In a flooded thruster motor, this shaft carries the rotor and drives a propeller at up to 3,600 rpm in sea water and sand. Distances run aft from the front bush's forward face. Two plastic bushes of 6 mm bore support it from 0 to 8 mm and from 33 to 41 mm. A collar with an M4 set screw sits ahead of the first, centred at −4.15 mm. A glass-filled plastic rotor hub will be moulded round the shaft from 42 to 54 mm; it passes on 0.7 N m at peak and 39 N of forward thrust. The propeller has a 6.05 mm bore and is driven by a 2.5 mm cross pin at 65 mm. An M5 lock nut and a 1 mm washer hold it, seated at 80 mm. Two per scooter make 20,000 a year.

Sea water lies in the bushes all the time, so the shaft is 316 stainless steel, turned from bar and then ground on its journals. They measure 5.96 mm, which leaves 0.04 mm for a water film.

Under the rotor hub a knurl, 5.5 mm long and raised to 6.04 mm, takes the torque. Thrust has its own feature, a groove 2 mm wide and 0.4 mm deep: 39 N on its 7 mm² shoulder presses the plastic with 5.6 MPa.

The weakest sections in torsion are this groove and the 2.5 mm cross hole, which are nearly equal. There 0.7 N m gives about 26 MPa nominal, which leaves ample room for the stress peaks at their edges. A flat 0.5 mm deep gives the collar's set screw a seat and keeps its burr below the journal. The M5 thread starts 1 mm ahead of the washer's seat, so the nut clamps the propeller before the thread runs out.

The model, in FreeCAD:

```python
"""Shaft. z runs aft; the front bush's forward face, from which the brief measures, lies at z = 29."""

import FreeCAD as App
import Part
from FreeCAD import Vector

SHAFT_D = 6
SHAFT = (20.5, 117)
SHAFT_THREAD = 108
SHAFT_PLAY = 0.04
KNURL_D, KNURL, KEY_GROOVE, KEY_DEPTH = 6.04, (72, 77.5), (78.5, 80.5), 0.4  # under the rotor's hub: the knurl takes the torque, the groove the thrust
DRIVE_PIN_AT, DRIVE_PIN_D, COLLAR = 94, 2.5, (20.85, 28.85)
FLAT_LENGTH = 5
FLAT_DEPTH = 0.5
EDGE = 0.3


def turned(points):
    """A section (radius, z) turned about z."""
    corners = [Vector(radius, 0, z) for radius, z in points]
    face = Part.Face(Part.makePolygon(corners + corners[:1]))
    return face.revolve(Vector(0, 0, 0), Vector(0, 0, 1), 360)


r, collar = (SHAFT_D - SHAFT_PLAY) / 2, sum(COLLAR) / 2

# two ground journals, and between them the knurl
shaft = turned([
    (0, SHAFT[0]),
    (r - EDGE, SHAFT[0]),
    (r, SHAFT[0] + EDGE),
    (r, KNURL[0]),
    (KNURL_D / 2, KNURL[0]),
    (KNURL_D / 2, KNURL[1]),
    (r, KNURL[1]),
    (r, KEY_GROOVE[0]),
    (r - KEY_DEPTH, KEY_GROOVE[0]),
    (r - KEY_DEPTH, KEY_GROOVE[1]),
    (r, KEY_GROOVE[1]),
    (r, SHAFT_THREAD - EDGE),
    (r - EDGE, SHAFT_THREAD),
    (2.5, SHAFT_THREAD),  # M5
    (2.5, SHAFT[1] - 0.5),
    (2, SHAFT[1]),
    (0, SHAFT[1]),
])

# flat for the collar's screw
flat = Part.makeBox(5 - (r - FLAT_DEPTH), 10, FLAT_LENGTH, Vector(r - FLAT_DEPTH, -5, collar - FLAT_LENGTH / 2))
drive_pin = Part.makeCylinder(DRIVE_PIN_D / 2, 10, Vector(-5, 0, DRIVE_PIN_AT), Vector(1, 0, 0))

result = shaft.cut(flat).cut(drive_pin)
Part.show(result)
```
